The two hydraulic cylinders that raise a robot's boom stand on pins in its turret column. Each pin sits in two of these lugs, one on each side of the cylinder's eye.

- Pin: 20 mm in diameter, its axis 49.5 mm above a horizontal 9.53 mm steel plate that carries the lugs.
- Two steel cross ribs, 40 mm high, stand on that plate 32 mm ahead of and behind the pin axis. They lead side loads into the column.
- Each cylinder pushes with 39.3 kN and pulls with 29.5 kN, shared by two lugs. It leans up to 20° forward.
- A small locking plate for the pin is held by two M6 screws, 17 mm below the pin axis and 16 mm to each side of it.
- The pins measure load, so their holes must line up.
- 48 a year.

Each lug takes 19.6 kN, leaning up to 20°. It is welded to the plate below and the ribs beside it, so I cut it from S355 of 7.94 mm.

The foot fills the 64 mm between the ribs. The lean puts 6.7 kN sideways at 49.5 mm height, which bends the foot to 61 MPa; the downward part adds 36. That is about 100 MPa before the ribs help. The ends stand square for 45 mm, so that each 40 mm rib has a straight edge to be welded to.

Above, the lug narrows to a head with corners of 23 mm radius, which leaves 14 mm of metal over the pin and about 20 mm beside it. Pin pressure is 19,600/(20 × 7.94) = 123 MPa.

The pin holes are reamed in line after welding, since welding would pull finished holes apart. They are therefore cut at 18 mm first, and bored out before the reamer; the model shows them finished. All four lugs are alike, so the inner pair has screw holes that it does not use.

The model, in build123d:

```python
"""Column lug. The pin's axis runs along z through the origin, and y points down to the plate."""

from build123d import *

THICK = 7.94
HEAVY = 9.53
RAM_FOOT_AT = (7, 669)
STEP_Z = 610
STEP_LUG = 32
KEEPER_SCREWS = [(-16, 17), (16, 17)]
CROSS_H = 45
EYE_PIN = 20
LUG_R = 24


def outline(corners, plane=Plane.XY):
    """A face through corners (x, y) or (x, y, radius)."""
    points = [c[:2] for c in corners]
    if sum(a[0] * b[1] - a[1] * b[0] for a, b in zip(points, points[1:] + points[:1])) < 0:
        points.reverse()
    face = Face(Wire.make_polygon(points))
    for x, y, radius in (c for c in corners if len(c) == 3):
        face = face.fillet_2d(radius, [face.vertices().sort_by_distance((x, y, 0))[0]])
    return plane * face


def holes(points, d, plane=Plane.XY, reach=40):
    """Through holes on both sides of a plane."""
    with Locations(*[plane.location * Pos(*p) for p in points]):
        Cylinder(d / 2, 2 * reach, mode=Mode.SUBTRACT)


def pin_lug(height, behind, ahead):
    """A lug round a cylinder pin at the origin, with its welded edge at y = height and a square end for each cross rib."""
    front = [(ahead, height - CROSS_H)] * (ahead > LUG_R)
    with BuildPart() as lug:
        extrude(outline([(-LUG_R, -LUG_R, LUG_R - 1), (LUG_R, -LUG_R, LUG_R - 1), *front, (ahead, height), (-behind, height), (-behind, height - CROSS_H)]), THICK)
        holes([(0, 0)], EYE_PIN)
    return lug.part


with BuildPart() as lug:
    add(pin_lug(RAM_FOOT_AT[1] - STEP_Z - HEAVY, STEP_LUG, STEP_LUG))
    holes(KEEPER_SCREWS, 6)

result = lug.part
```
